On each side of a bar screen, this plate joins the upper and lower side frames and passes the head's weight to the deck. The datum is the joint between the frames and the upper frame's rear edge; positions are along the frame (upper side positive) / forward. The lower frame takes M16 bolts at -240 and -110 / 530, 870 and 950, and 12 mm dowels at -175 / 530 and 950. A level deck sole meets the plate's outer face, its top along a line from -86 / 1158 to 212 / 47. Two gussets, 120 mm high, stand on the sole 280 and 1030 mm along that line. A box-section post, 80 mm wide with 16 mm corners, lies on the outer face, centred on the joint from 1030 forward. The plate must clear two neighbours on the frames' outer faces: a side seal that ends at -140, from 990 to 1050 forward, and hood panels that start at 40 / 1000. The load is 38 kN down and 21 kN along the frame. It is outdoors; twelve are needed a year.

Three connections at odd angles call for one flat plate, laser-cut from 12 mm S235, with 10 mm outline corners.

- **Bolt field.** It reaches 280 mm over the lower frame, with at least 30 mm from a bolt's centre to the edge. Six M16 share 21 kN, 3.5 kN each. The dowels, 420 mm apart, keep the frames in line, so their holes are reamed together with the frame.
- **Leg.** It follows the sloping line of the sole and has metal on both sides of it for welds, except at the sole's forward end, which stands 13 mm past the plate's edge and stays unwelded there. Its upper edge lies beyond the tops of both gussets.
- **Tongue.** It is 70 mm wide and overlaps the post by 270 mm. Its edges end at the tube's rounded corners, which leaves a groove for the weld.

The plate is welded to the upper frame and sole, and bolted only to the lower frame, so the two can be parted. Along about a metre of sole, 38 kN is some 3 MPa in 12 mm.

The model, in build123d:

```python
"""Splice plate. Welded to the upper frame, it leads the head's weight and the wind into the deck sole. The lower frame is bolted and dowelled to it."""

from build123d import *

CLEAR = {6: 6.6, 8: 9, 10: 11, 12: 13.5, 16: 17.5, 18: 20, 20: 22}  # clearance holes
DOWEL_D = 12
SPLICE_Y = 3800
SPLICE_T, SPLICE_YS, SPLICE_ZS = 12, (3560, 3690), (530, 870, 950)
SPLICE_OUTLINE = ((3520, 490), (3800, 490), (3960, 20), (4170, 20), (3935, 980), (3835, 980), (3835, 1300), (3765, 1300), (3765, 1145), (3680, 1145), (3680, 980), (3520, 980))
CUT = Mode.SUBTRACT


def relative(points, origin):
    return [(u - origin[0], v - origin[1]) for u, v in points]


SPLICE_BOLTS, SPLICE_DOWELS = [(y, z) for y in SPLICE_YS for z in SPLICE_ZS], [(sum(SPLICE_YS) / 2, z) for z in SPLICE_ZS[::2]]

with BuildPart() as plate:
    with BuildSketch() as flat:
        Polygon(*relative(SPLICE_OUTLINE, (SPLICE_Y, 0)), align=None)
        fillet(flat.vertices(), 10)
        for d, places in ((CLEAR[16], SPLICE_BOLTS), (DOWEL_D, SPLICE_DOWELS)):
            with Locations(*relative(places, (SPLICE_Y, 0))):
                Circle(d / 2, mode=CUT)
    extrude(amount=SPLICE_T)

result = plate.part
```
